One large stud does two jobs on our outdoor radiator. In service it clamps the tank's oil elbow to the inlet flange. For removal it takes an M30 eye nut and a sling, which may bear the whole drained radiator, 1.6 kN straight up. Heights are from the flange's sealing face. The stud screws down into a boss tapped right through with M30 x 3.5, from 11 to 41 mm below the face. The elbow's flange lies on the face and is 14 mm thick. Its nut needs another 24 mm. The stud goes in from above once the radiator has been painted, and must stay put when the nut is undone. Quantity: 1,000 a year.

The thread has to reach from the bottom of the boss to the top of the nut: 41 + 14 + 24 = 79 mm. I thread the stud over that whole length, so it uses all 30 mm of the boss.

It is turned from S235 bar. The elbow and the eye nut fix the M30 size, and strength is no concern: 1,600 N on a stress area of 561 mm² is 2.9 MPa.

Below the thread is a plain tail, 25 mm across and 3 mm long. It drops into the boss's thread, whose core is about 26 mm, and sets the stud upright before the first turn catches. The upper end has a 2.5 mm chamfer to start the nut, and a small tip of 10 x 4 mm.

The steel is blackened. A coat of paint would clog the thread. Thread-locking compound in the boss keeps the stud from turning out with its nut.

The part in CadQuery (millimetres):

```python
"""Flange stud, upright as fitted; z = 0 lies 14 mm below the flange's sealing face."""

import cadquery as cq

STUD_D = 30
STUD_L = 52
BOSS_H = 27
RELIEF_D, RELIEF_W, TIP_D, TIP_H = 25, 3, 10, 4
CHAMFER = 1

stud = (
    cq.Workplane("XY", origin=(0, 0, -(BOSS_H + RELIEF_W)))
    .circle(RELIEF_D / 2)
    .extrude(RELIEF_W)
    .faces(">Z")
    .workplane()
    .circle(STUD_D / 2)
    .extrude(STUD_L + BOSS_H)
    .faces(">Z")
    .edges()
    .chamfer((STUD_D - RELIEF_D) / 2)
    .faces(">Z")
    .workplane()
    .circle(TIP_D / 2)
    .extrude(TIP_H)
    .faces(">Z")
    .edges()
    .chamfer(2 * CHAMFER)
)

result = stud
```
